Design the root of a manipulator's upper arm, the member that joins the arm's long outer tube to its pivots. Measured along the arm from the shoulder axis, it holds a 69.8 mm boss at 0, a 51.8 mm cross shaft at 350, and a 28 mm pin at 595, 30 mm above the centre line; all three pass through crosswise and are welded in. The outer tube, 120 high and 80 wide, enters from 1,420 back to 1,155. It carries a 10 mm thick, 70 mm wide plate with a round nose on each side, reaching 250 mm in, and these plates must pass on its load. At the 350 mm shaft the arm bends with 10 kN m in the vertical plane and is pulled with 50 kN. Neighbouring links leave 116 mm of width. A 7 mm cable enters one side near the shoulder. Forty a year, in a hot, dusty foundry.

Bending in one plane plus a pull suits a box section stood on edge. I use S355 tube, 140 by 100 by 5, sawn to 1,480 mm so that 60 mm runs on behind the shoulder. At the 350 mm shaft, with its hole taken out, bending gives about 117 MPa and the pull 29 MPa, together well under half the yield.

The tube's inside is 130 by 90, so the 120 by 80 tube enters with 5 mm all round. Raw tubes vary too much for a close fit, and none is needed. Each side wall has an open slot, 71 wide and 250 deep, for the plate on the inner tube. The plates' outer faces are 100 mm apart, flush with this tube, so they can be butt-welded into the slots.

The cross holes go through both walls in one jig, which keeps the holes parallel. They are 0.2 mm over their pieces for welding. That play would let a piece lean 0.2 mm across the tube's 100 mm, so a fixture holds the boss, the shaft and the pin parallel until they are welded. The cable has a 20 mm hole, 75 mm from the shoulder, with room for a grommet.

The model, in build123d:

```python
"""Arm sleeve."""

from build123d import *

SEAM = 0.2  # play of a piece in the hole that it is welded into
SHORT = 350
SHOULDER_BOSS_D = 70
CAP_D = 52
SLEEVE = (140, 100, 5)
SLEEVE_TAIL = 60
SLEEVE_END = 1420
SPLICE = 250
SPLICE_W = 70
SPLICE_GAP = 0.5
CABLE_HOLE = 20
SHOULDER_HOLE_AT = (75, 25)
CROSS_AT = (595, 30)
CROSS_D = 28


def box_section(height, width, wall, x):
    """A hollow section across X at x, high along Y; corners to EN 10219."""
    with BuildSketch(Plane.YZ.offset(x), mode=Mode.PRIVATE) as sketch:
        RectangleRounded(height, width, 2 * wall)
        RectangleRounded(height - 2 * wall, width - 2 * wall, wall, mode=Mode.SUBTRACT)
    return sketch.sketch


def on_top(points, z):
    return [Pos(x, y, z) for x, y in points]


def cut_holes(profile, spots):
    with BuildPart(mode=Mode.PRIVATE) as tool:
        with BuildSketch(Plane.XZ):
            Polygon((0, 2), (profile[0][0], 2), *profile, align=None)
        revolve(axis=Axis.Z)
    with Locations(*spots):
        add(tool.part, mode=Mode.SUBTRACT)


def holes(d, depth, spots):
    cut_holes([(d / 2, -depth), (0, -depth)], spots)


with BuildPart() as tube:
    extrude(box_section(*SLEEVE, -SLEEVE_TAIL), SLEEVE_TAIL + SLEEVE_END, dir=(1, 0, 0))
    for d, at in ((SHOULDER_BOSS_D, (0, 0)), (CAP_D, (SHORT, 0)), (CROSS_D + SEAM, CROSS_AT)):
        holes(d, SLEEVE[1], on_top([at], SLEEVE[1] / 2))
    holes(CABLE_HOLE, SLEEVE[2], on_top([SHOULDER_HOLE_AT], SLEEVE[1] / 2))
    with BuildSketch(Plane((SLEEVE_END, 0, 0))):
        SlotOverall(2 * SPLICE, SPLICE_W + 2 * SPLICE_GAP)  # the plates' noses butt against their slots' ends
    extrude(amount=SLEEVE[1], both=True, mode=Mode.SUBTRACT)

result = tube.part
```
